Two small bushes go into each door closer's piston, 200,000 a year, and we want one part for both places. Each is pressed into a 6.00 mm hole in steel, 4 mm deep, down to the shoulder of a 5 mm pocket that holds a 4 mm steel ball.

In the first place the bush is the relief valve's seat. A spring presses the ball on its inner end with 26 N, and the ball must lift when the oil outside reaches about 50 bar. In the second place the ball seals at the far end of its pocket. The bush only keeps it in, and oil must pass freely while the ball rests against it. Everything runs in clean hydraulic oil. The bush must not creep out under the spring.

The relief pressure sets the hole: 26 N at 5 MPa needs about 5 mm², so it is 2.5 mm in diameter, and the ball lifts at about 53 bar. The plain end's sharp rim is the seat.

The other end has a slot 1.5 mm wide and 1.5 mm deep right across. Turned round for the check valve, this end faces the ball, which can't close the slot, so oil flows past it into the hole. One part thus does both jobs.

It is 6.08 mm in diameter, 0.08 mm over its hole, and 4 mm long, so it ends flush when it meets the shoulder. Chamfers of 0.3 mm at both ends start it straight whichever way it goes in.

Brass C360 yields a little in the press fit and turns fast from bar. The seat is cut in the same chucking as the outside; the slot follows after parting off.

The part in OpenSCAD (millimetres):

```openscad
// Valve bush. Its plain end is the relief ball's seat; turned round, its slotted end cages the check ball.

$fn = 96;

BALL_HOLE = 2.5;
BUSH_D = 6;
BUSH_TIGHT_D = 6.08;
BUSH_L = 4;
BUSH_SLOT = 1.5;
CHAMFER = 0.3;

module bush() {
    difference() {
        rotate_extrude()
            polygon([
                [BALL_HOLE / 2, 0],
                [BUSH_TIGHT_D / 2 - CHAMFER, 0],
                [BUSH_TIGHT_D / 2, CHAMFER],
                [BUSH_TIGHT_D / 2, BUSH_L - CHAMFER],
                [BUSH_TIGHT_D / 2 - CHAMFER, BUSH_L],
                [BALL_HOLE / 2, BUSH_L]
            ]);
        cube([2 * BUSH_D, BUSH_SLOT, 2 * BUSH_SLOT], center = true);
    }
}

bush();
```
